A hinged guide holds the tape down at the front of a feeder. Please design the latch that keeps it shut and that a fingertip pushes forward to open. Two for each feeder, 40,000 a year.

Datum: the latch's pivot, a 2.98 mm pin, and the lane's middle.

- Guide: two horns, one at each side. Their tops start 5 mm behind and 32 mm above the pivot, and fall rearward by 12° over 3.8 mm. Between them is a nose 8 mm wide, which the latch should centre. The tape lifts the guide with under 2 N.
- Frame: 8.05 mm wide at the pivot. The latch, with its pin's 0.25 mm head outside it, must stay within 5.05 mm of the middle.
- Spring: 6 mm across, pushes forward with 12 N on a 10 mm arm. Its front end stands 6.5 mm ahead of the pivot and 9.4 mm below it.
- Travel: 18°, until the latch meets the frame 19 mm below the pivot. It must survive 30 N at the fingertip, 38 mm above the pivot.

Used tape slides down in front and must not snag.

The latch must be narrow, smooth in front and hard to bend. A channel of 0.6 mm strip does this: the web takes the spring and gives the used tape a plain face, and the two arms carry hooks and pivot holes.

Outside it is 9.5 mm wide, which leaves the pin's head 0.05 mm of play. That leaves 8.3 mm inside, so the guide's nose is centred with 0.15 mm on each side. The hooks' undersides match the horns' 12° slope, which runs along the hooks' own swing, so a guide that lifts hardly turns the latch.

Only one arm runs on up to the fingertip, where opening starts at 12 × 10/38 = 3.2 N. Against the stop, this arm may have to take the whole 30 N. Its weakest section is 3.6 mm wide, 13 mm below the finger: 30 × 13/1.3 = 300 MPa. Soft 304 would bend, so I use 420, stamped and bent annealed, then hardened to 48 HRC. Hardening also protects the hooks and the 3.1 mm pivot holes from wear.

The model, in build123d:

```python
"""Guide latch. Hooks over both the guide's horns; the empty tape slides down in front of its web.

Drawn about its pivot with the web upright. Shut in the feeder, it is turned by 6 degrees, its top rearward (+x),
which brings the hooks' undersides from 6 to 12 degrees.
"""

import math
from build123d import *

def polar(centre, radius, angle, aside=0):
    """The place at a radius and angle from a centre, and `aside` to the left of that ray."""
    c, s = math.cos(math.radians(angle)), math.sin(math.radians(angle))
    return (centre[0] + radius * c - aside * s, centre[1] + radius * s + aside * c)


LATCH_T = 0.6
LATCH_HALF = 4.75
LATCH_BORE = 3.1
LATCH_FRONT, LATCH_LOW, LATCH_HIGH, LATCH_BEND = -6.1, -18.5, 9, 1.2  # its web, about its own pivot
LATCH_ROOT = LATCH_FRONT + LATCH_T + LATCH_BEND
LATCH_HOOK = [(LATCH_ROOT, LATCH_LOW), (1.2, LATCH_LOW, 1), (4.2, 0, 6), (1.8, 11, 10), (2.4, 24.4), (1.6, 32.4), (4.9, 32.05, 0.4)]
LATCH_ARM = [*LATCH_HOOK, (3.2, 35, 1), (0.4, 35.6, 1), (-3.1, 39.2, 0.8), (-6.4, 38.2, 0.6), (-1.8, 32.5, 2), (-1.2, 24, 3), (-6, 18.5, 1), (LATCH_ROOT, 11)]
LATCH_FAR_ARM = [*LATCH_HOOK, (3.7, 34.2, 1), (-5.4, 33.2, 1), (-5.4, 30.6, 1), (-1.7, 29.6, 1.5), (-1.2, 24, 3), (LATCH_ROOT, 11)]


def outline(corners):
    """A face in XY, facing +Z, through corners (x, y) or (x, y, radius)."""
    points = [Vector(c[0], c[1]) for c in corners]
    turns = []
    for k, (p, corner) in enumerate(zip(points, corners)):
        a, b = (points[k - 1] - p).normalized(), (points[(k + 1) % len(points)] - p).normalized()
        if len(corner) == 2:
            turns.append([p])
            continue
        half = math.acos(a.dot(b)) / 2
        run = corner[2] / math.tan(half)
        turns.append([p + a * run, p + (a + b).normalized() * corner[2] * (1 / math.sin(half) - 1), p + b * run])
    return joined(turns)


def joined(turns):
    """A face in XY, facing +Z, from single points and three-point arcs with straight lines between them."""
    edges = []
    for turn, following in zip(turns, turns[1:] + turns[:1]):
        if len(turn) == 3:
            edges.append(Edge.make_three_point_arc(*turn))
        if Vector(turn[-1]) != Vector(following[0]):
            edges.append(Edge.make_line(turn[-1], following[0]))
    face = Face(Wire(edges))
    return face if face.normal_at().Z > 0 else joined([turn[::-1] for turn in turns[::-1]])


def strip(path, t, r):
    """The corners of a strip t thick along a middle line, with inside radius r at its bends."""
    points = [Vector(*p) for p in path]
    ways = [(b - a).normalized() for a, b in zip(points, points[1:])]
    sides = {1: [], -1: []}
    for p, a, b in zip(points, ways[:1] + ways, ways + ways[-1:]):
        mitre = Vector(-a.Y - b.Y, a.X + b.X) * (t / 2 / (1 + a.dot(b)))
        turn = a.cross(b).Z
        for s, corners in sides.items():
            q = p + mitre * s
            corners.append((q.X, q.Y) if abs(turn) < 1e-6 else (q.X, q.Y, r if turn * s > 0 else r + t))
    return sides[-1] + sides[1][::-1]


def facing(y, way=1, place=(0, 0), angle=0):
    """The plane at y whose normal is +y or -y, with its x axis at an angle in the side view."""
    c, s = polar((0, 0), 1, angle)
    return Plane((place[0], y, place[1]), x_dir=(c, 0, s), z_dir=(0, way, 0))


def profile(corners, y):
    """A side-view outline at y, facing +y."""
    return facing(y) * outline([(c[0], -c[1], *c[2:]) for c in corners])


def plan(corners, z):
    return Plane.XY.offset(z) * outline(corners)


def discs(places, d, y):
    """Circles at side-view places at y, facing +y."""
    return [facing(y, 1, p) * Face(Wire.make_circle(d / 2)) for p in places]


t, half, web = LATCH_T, LATCH_HALF - LATCH_T / 2, LATCH_FRONT + LATCH_T / 2
with BuildPart() as latch:
    extrude(plan(strip([(LATCH_ROOT + t, -half), (web, -half), (web, half), (LATCH_ROOT + t, half)], t, LATCH_BEND), LATCH_LOW), LATCH_HIGH - LATCH_LOW)
    extrude(profile(LATCH_ARM, -LATCH_HALF), t)
    extrude(profile(LATCH_FAR_ARM, LATCH_HALF), -t)
    extrude(discs([(0, 0)], LATCH_BORE, -LATCH_HALF), 2 * LATCH_HALF, mode=Mode.SUBTRACT)

result = latch.part
```
